A weeding rotor turns at 4,000 rpm about 25 mm above the soil and knocks weeds down with three loose strikers. Each one swings on a 6 mm steel shoulder set 24 mm from the rotor's axis, in a gap 5 mm high, and must fold back when it meets a stone. The guard's wall stands 73.5 mm from the axis. The strikers live in wet soil, sap and grit, and crews replace them in the field. Forty machines a year take 120.

This piece should bruise and break a weed, so it needs speed and a blunt end more than an edge. The tip runs at 70 mm radius, 3.5 mm inside the guard, which gives 419 rad/s × 0.07 = 29 m/s.

I cut it from 4 mm acetal sheet. Acetal takes up little water, slides well on the steel shoulder and is light. The flail weighs about 3.6 g with its centre 42 mm from the axis, so it pulls with 0.0036 × 0.042 × 419² = 27 N. Beside the hole about 35 mm² is left, under 1 MPa.

The hole is 6.3 mm, loose enough to swing with grit in it, and the gap leaves 1 mm in height. The blade tapers from 15 mm at the pivot to 10 at the tip, which moves mass inward. The tip's corners have 3 mm radii. A flat profile needs no tool, so spares cost little.

CAD program (OpenSCAD, mm):

```openscad
// Flail. It strikes, and doesn't cut: flung out by its speed, it folds back at a stone.
// Drawn on its pivot, which lies 24 from the rotor's axis, with the tip toward x.

$fn = 96;

FLAIL_PCD = 48;
FLAIL_TIP = 70;
FLAIL_W = 16;
FLAIL_T = 4;

half = FLAIL_W / 2;
tip = FLAIL_TIP - FLAIL_PCD / 2;
taper = 3;  // each long side draws in by this much toward the tip
slope = atan(taper / (tip + half));
steps = 32;  // facets in each rounded corner
eps = 0.01;

// The arc of radius r, from angle a to angle b, that rounds the corner (x, y)
// between an end and a sloped side.
function bend(x, y, r, a, b) =
    let (
        cx = x - sign(x) * r,
        cy = y - sign(y) * r * (1 / cos(slope) - sign(x) * tan(slope))
    )
    [for (i = [0 : steps])
        let (t = a + (b - a) * i / steps)
        [cx + r * cos(t), cy + r * sin(t)]];

module outline() {
    polygon(concat(
        bend(-half, -half, half, 180, 270 + slope),
        bend(tip, -half + taper, 3, 270 + slope, 360),
        bend(tip, half - taper, 3, 0, 90 - slope),
        bend(-half, half, 7, 90 - slope, 180)
    ));
}

module flail() {
    difference() {
        linear_extrude(FLAIL_T) outline();
        translate([0, 0, -eps]) cylinder(d = 6.3, h = FLAIL_T + 2 * eps);
    }
}

flail();
```
